- Seals the plug of a hand-turned air stopcock in its barrel, open or shut.
- Datum: where the air's axis crosses the plug's axis.
- Barrel: bore 7.0 mm at the datum, with two keys 1.6 wide and 0.45 deep, at right angles to the air's way.
- Plug: 4.6 mm at the datum, with a 2 mm cross bore. It turns 90°, in silicone grease. Plug and barrel share a taper of 0.6° a side.
- Height: a ledge 3.3 below the datum, the plug's collar 3.5 above.
- Air: +80 to -55 kPa through 2 mm passages.
- A weak hand must turn the plug, yet it must stay where it is left.
- Fitted by hand, 80,000 a year.

Two hard mouldings are seldom round enough to hold air between them, so the rubber must make up the difference. The gap is (7.0 - 4.6) / 2 = 1.2 mm. A 1.5 mm wall is squeezed by 20%, which still seals when the mouldings are a little off size and leaves friction to keep the setting. Silicone grease holds that friction to about 0.02 N m, which a weak hand can turn; dry rubber would drag several times harder, and mineral grease would swell EPDM.

Squeezed rubber has to go somewhere. The liner is only 5.4 high in a space of 6.8, so it can spread up and down.

It is pressed in soft EPDM: 7.1 outside, 4.1 inside, with 2.4 ports that leave the 2 mm passages clear. Two grooves, 1.8 wide and 0.75 deep, fit over the keys and stop it from turning with the plug. They lie away from the ports, where the rubber must press.

Both ends are alike, with 0.3 chamfers, so it can't be fitted upside down.

The part in CadQuery (millimetres):

```python
"""Valve liner. As moulded, about the middle of its ports; it goes in either way up."""

import cadquery as cq

BARREL_BORE = 7
LINER_WALL, LINER_H, LINER_TIGHT, LINER_PORT = 1.5, 5.4, 0.1, 2.4
LINER_GROOVE = (1.8, 0.75)

outer_r, (groove_w, groove_depth) = (BARREL_BORE + LINER_TIGHT) / 2, LINER_GROOVE

grooves = (
    cq.Workplane("XY")
    .rarray(2 * outer_r, 1, 2, 1)
    .box(2 * groove_depth, groove_w, LINER_H)
)
ports = cq.Workplane("XZ").circle(LINER_PORT / 2).extrude(BARREL_BORE, both=True)

result = (
    cq.Workplane("XY", origin=(0, 0, -LINER_H / 2))
    .circle(outer_r)
    .circle(outer_r - LINER_WALL)
    .extrude(LINER_H)
    .edges("%CIRCLE")
    .chamfer(0.3)
    .cut(grooves)
    .cut(ports)
)
```
